An indicator lamp sits on a circuit board behind the metal side panel of a prosthetic knee, and its light has to reach the outside through this part. The panel has a 3.2 mm hole that widens to 5.1 mm at a shoulder; from that shoulder the outer surface is about 1.2 mm outward and the board 4.0 mm inward, with the last 1.2 mm above the board kept free for the lamp. There is no load beyond a wiping finger, splashed water must stay out, and 300 are needed a year.

Light has to travel a few millimetres through a metal wall, so the part is a clear acrylic pin. It is round throughout and needed in hundreds, so I turn it from rod and polish it; no mould is needed.

The 3 mm stem has 0.1 mm of room all round in its hole and reaches 2.6 mm inward from the shoulder. That brings its end to 1.4 mm from the board, close over the lamp but clear of it. A 0.3 mm chamfer leads it into the hole.

The 5 mm head rests on the shoulder, which fixes the depth and gives a ring 0.9 mm wide for the glue that holds and seals it. At 1.2 mm high it ends level with the panel, so nothing catches on it.

The part in FreeCAD (millimetres):

```python
"""Light pipe."""

import FreeCAD as App
import Part
from FreeCAD import Vector

LIGHT_D = 5
LIGHT_STEM_D = 3
LIGHT_Y = (-40.2, -39, -36.4)


def turned(profile):
    """A solid of revolution from (diameter, z) corners."""
    points = [Vector(d / 2, 0, z) for d, z in profile]
    face = Part.Face(Part.makePolygon(points + points[:1]))
    return face.revolve(Vector(0, 0, 0), Vector(0, 0, 1), 360)


def light_pipe_profile():
    top, tip = LIGHT_Y[1] - LIGHT_Y[0], LIGHT_Y[1] - LIGHT_Y[2]
    return [(LIGHT_STEM_D - 0.6, tip), (LIGHT_STEM_D, tip + 0.3), (LIGHT_STEM_D, 0), (LIGHT_D, 0), (LIGHT_D, top)]


profile = light_pipe_profile()

result = turned([(0, profile[0][1]), *profile, (0, profile[-1][1])])
Part.show(result)
```
